A cone-point M5 set screw locks a towel shelf to a glass-filled nylon wall bracket. It needs something hard to bear on that spreads its thrust, about 500 N upwards and as much away from the wall.

The bracket offers a slot open to the wall, 11.9 mm wide, 2 mm high and 8.6 mm deep, with a 7 mm wide throat below for the screw. The wall closes it after fitting, but the part must stay put until then. The screw's axis is 4.5 mm from the wall and may lie 1 mm to either side of centre. Its 90° cone ends in a 0.5 mm flat, 1.1 mm above the slot's floor. The cone should pull the shelf 0.15 mm towards the wall and then stop pulling.

Air is damp. Fitters won't check which way round it goes. Two per shelf make 40,000 a year.

A steel point on nylon would sink in, so the thrust goes through a stainless 304 plate, 12 × 8.5 × 2 mm. Its top face, less the slot, is about 85 mm²: 500 N gives 6 MPa on the plastic.

The cone enters a slot 6 mm long and 3 mm wide that runs along the wall. The slot's straight part is 3 mm long, so a screw 1 mm off centre still meets straight edges. Against the inner end of the bracket's slot, the plate's centre lies 4.35 mm from the wall, 0.15 mm nearer than the screw. The cone therefore bears on the front edge first, draws the shelf in, then seats on both edges and stops pulling.

At 12 mm wide in an 11.9 mm slot, the plate holds by a light press until the wall shuts it in. It is symmetric every way, so it can't be fitted wrongly. It is slotted and blanked from strip, then tumbled. The webs beside the slot are 2.75 mm, wider than the strip is thick.

The part in FreeCAD (millimetres):

```python
"""Lock plate. The slot runs along the wall, so that the set screw's cone finds it anywhere in the bracket's side play."""

import FreeCAD as App
import Part
from FreeCAD import Vector

PLATE_W, PLATE_L, PLATE_T, PLATE_R = 12, 8.5, 2, 1
LOCK_SLOT_L, LOCK_SLOT_W = 6, 3

plate = Part.makeBox(PLATE_W, PLATE_L, PLATE_T, Vector(-PLATE_W / 2, -PLATE_L / 2, 0))
upright = [e for e in plate.Edges if abs(e.tangentAt(e.FirstParameter).z) > 0.99]
plate = plate.makeFillet(PLATE_R, upright)

r = LOCK_SLOT_W / 2
x = LOCK_SLOT_L / 2 - r
outline = Part.Wire([
    Part.LineSegment(Vector(-x, -r, 0), Vector(x, -r, 0)).toShape(),
    Part.Arc(Vector(x, -r, 0), Vector(x + r, 0, 0), Vector(x, r, 0)).toShape(),
    Part.LineSegment(Vector(x, r, 0), Vector(-x, r, 0)).toShape(),
    Part.Arc(Vector(-x, r, 0), Vector(-x - r, 0, 0), Vector(-x, -r, 0)).toShape(),
])
slot = Part.Face(outline).extrude(Vector(0, 0, PLATE_T))

result = plate.cut(slot)
Part.show(result)
```
